We need the plate that closes the top of the grab's column and carries its rotator.

Datum is the rotator's axis and the plate's top face; X is the shells' opening direction. The rotator, 212 mm in diameter, is lowered through from above. Its 350 mm cover rests on top, with a pilot of 217.6 mm diameter and 4 mm depth. Eight M16 screws on a 300 mm circle, the first 22.5° from X, reach 22 mm below the top face.

Underneath, the plate is welded to the column, a 274 (X) × 260 mm box of 10 mm S355. It is also welded to four ram brackets, between 65 and 85 mm either side of the X axis. Their tops run outward from the box under the plate to X = ±215, and beyond that rise to 11 mm below its top face. Four 12 mm ribs on the box's front and rear are welded to the plate too, between 50 and 62 mm either side of the Y axis and out to Y = ±174.

71 kN hangs from the screws. At full ram force each pair of brackets pushes inward with 98 kN. 200 a year.

The plate has to hold threads, locate the rotator and tie the ram brackets across the column. I flame-cut it from 30 mm S355, then mill its top down to 25 mm, bore and tap it after welding so that the face and threads come true.

The thickness gives the screws 22 mm of engaged thread, more than their diameter. Ribs, column walls and welds lie under the holes, so I drill 30 mm deep, 5 mm into that steel, and the tap runs out below the screws' ends. The 218 mm bore centres the cover's pilot with 0.4 mm of play and passes the rotator. A round of 356 mm supports the whole 350 mm cover. The ribs' ends stand out a few millimetres past it, which does no harm.

Two wings reach 212 mm from the axis and are 180 mm wide, which covers the brackets' tops but for their last 3 mm, and keeps clear of where they rise. The inward push of 98 kN crosses the plate beside the bore. At the screw holes 2 × 60 × 25 = 3,000 mm² remain, so the mean pressure is 33 MPa. Bending adds more: the brackets push 75 mm from the X axis, while the 69 mm strips beside the bore have their middles 143.5 mm from it. With the whole lever of 68.5 mm, each strip's 49 kN gives 49,000 × 68.5 / (25 × 69² / 6) = 169 MPa, and 198 MPa with the 28 MPa of pressure there. That is the most it can be, and S355 of this thickness yields at 345 MPa. The wings' corners are rounded to 12 mm.

The part in CadQuery (millimetres):

```python
"""Top flange."""

import cadquery as cq

M16 = 16
FLANGE_T, FLANGE_R, FLANGE_WING, FLANGE_BORE, FLANGE_PCD = 25, 178, (212, 90), 218, 300

wings = (
    cq.Workplane("XY")
    .rect(2 * FLANGE_WING[0], 2 * FLANGE_WING[1])
    .extrude(-FLANGE_T)
    .edges("|Z")
    .fillet(12)
)

flange = (
    cq.Workplane("XY")
    .circle(FLANGE_R)
    .extrude(-FLANGE_T)
    .union(wings)
    .faces(">Z")
    .workplane(origin=(0, 0, 0))
    .hole(FLANGE_BORE)
    .polarArray(FLANGE_PCD / 2, 22.5, 360, 8)
    .hole(M16)
)

result = flange
```
